Needed: 100,000 a year of the jet nozzle at the tail of a toy aircraft. It must look like a tapering engine outlet and glow from inside.

Datum: the shoulder of the foam engine, on its axis, measured aft.
- The foam engine is 24 mm across at the shoulder. Behind it stands a foam spigot 5 mm long, 21.5 mm across at its foot and 20.3 mm at its end.
- Two lamp leads come out of the spigot's end. Their slot is open from below through shoulder and spigot, about 3.2 mm wide at the rim, and ends 1.8 mm above the axis.
- The lamp is a 3 mm LED, 5.2 mm long, with a flange 3.8 mm across and 1 mm thick at its base. It must shine straight aft and be shielded from knocks.
- A second nozzle sits on a parallel axis 36 mm away.
- If the aircraft lands on its tail, one nozzle takes its weight, 1.8 N.

I make it as a thin ABS cone, injection moulded and pulled along its axis. It starts at 24 mm, flush with the engine, and narrows to 14.8 mm over 23.5 mm, so the outside draws freely.

The mouth is bored from 21.6 to 20.4 mm over 5 mm, the spigot's own taper with 0.05 mm a side for glue. Its rim stands on the foam shoulder: less the slot, about 82 mm² takes the 1.8 N at 0.02 MPa.

Near the outlet a 1.2 mm web closes the cone, with a collar bored 3.1 mm for the lamp. The lamp goes in from the front until its flange meets the collar. The collar's front face lies 18.7 mm aft of the shoulder, so the lamp's tip ends 0.6 mm inside the outlet's rim, which takes the knocks. Such lamps vary by about 0.25 mm in length, and a long one still ends 0.35 mm inside. With the collar's face 0.5 mm further aft, it would stand 0.15 mm proud.

Fourteen flutes, 0.3 mm deep, give the look of nozzle petals. They run out at the narrow end, so they don't lock in the mould.

The model, in CadQuery:

```python
"""Exhaust."""

import cadquery as cq

WALL = 1.2
RIB = 0.8
INSIDE_R = 0.4
EXHAUST = [(12, 0), (10.3, 12), (7.4, 23.5)]  # radius, length
SPIGOT_L, SPIGOT_D, GLUE_GAP = 5, (21.6, 20.4), 0.05
FLUTES, FLUTE_START, FLUTE_W, FLUTE_DEPTH = 14, 4, (0.9, 1.5), 0.3
BAFFLE_Z, LAMP_Z, LAMP_D = 21.3, 17.7, 3  # holder for a 3 mm LED, whose tip stays 0.6 inside the rim


def exhaust_cone(inset):
    start, mid, end = [(r - inset, z) for r, z in EXHAUST]
    return (
        cq.Workplane("XZ")
        .moveTo(*start)
        .threePointArc(mid, end)
        .lineTo(0, EXHAUST[-1][1])
        .lineTo(0, 0)
        .close()
        .revolve(360, (0, 0, 0), (0, 1, 0))
    )


(_, middle), (lip, length) = EXHAUST[1:]
flute = (
    cq.Workplane("YZ")
    .polyline([(-FLUTE_W[0] / 2, FLUTE_START), (FLUTE_W[0] / 2, FLUTE_START), (FLUTE_W[1] / 2, length), (-FLUTE_W[1] / 2, length)])
    .close()
    .extrude(EXHAUST[0][0])
    .cut(exhaust_cone(FLUTE_DEPTH))
)

nozzle = exhaust_cone(0)
for i in range(FLUTES):
    nozzle = nozzle.cut(flute.rotate((0, 0, 0), (0, 0, 1), (180 + 360 * i) / FLUTES))

# the seat on the spigot, the hollow, and the collar for the lamp
hollow = (
    cq.Sketch()
    .polygon([
        (0, 0), (SPIGOT_D[0] / 2, 0), (SPIGOT_D[1] / 2, SPIGOT_L), (EXHAUST[1][0] - 1.35, middle), (lip - 0.5, BAFFLE_Z), (LAMP_D / 2 + WALL + 0.1, BAFFLE_Z),
        (LAMP_D / 2 + WALL, LAMP_Z + 1), (LAMP_D / 2 + GLUE_GAP, LAMP_Z + 1), (LAMP_D / 2 + GLUE_GAP, BAFFLE_Z + WALL),
        (lip - 1.1, BAFFLE_Z + WALL), (lip - 1, length), (0, length), (0, 0),
    ])
    .vertices(cq.selectors.BoxSelector((LAMP_D / 2 + RIB, LAMP_Z + 2, -1), (lip, length - 0.1, 1)))
    .fillet(INSIDE_R)
)
nozzle = nozzle.cut(cq.Workplane("XZ").placeSketch(hollow).revolve(360, (0, 0, 0), (0, 1, 0)))

result = nozzle
```
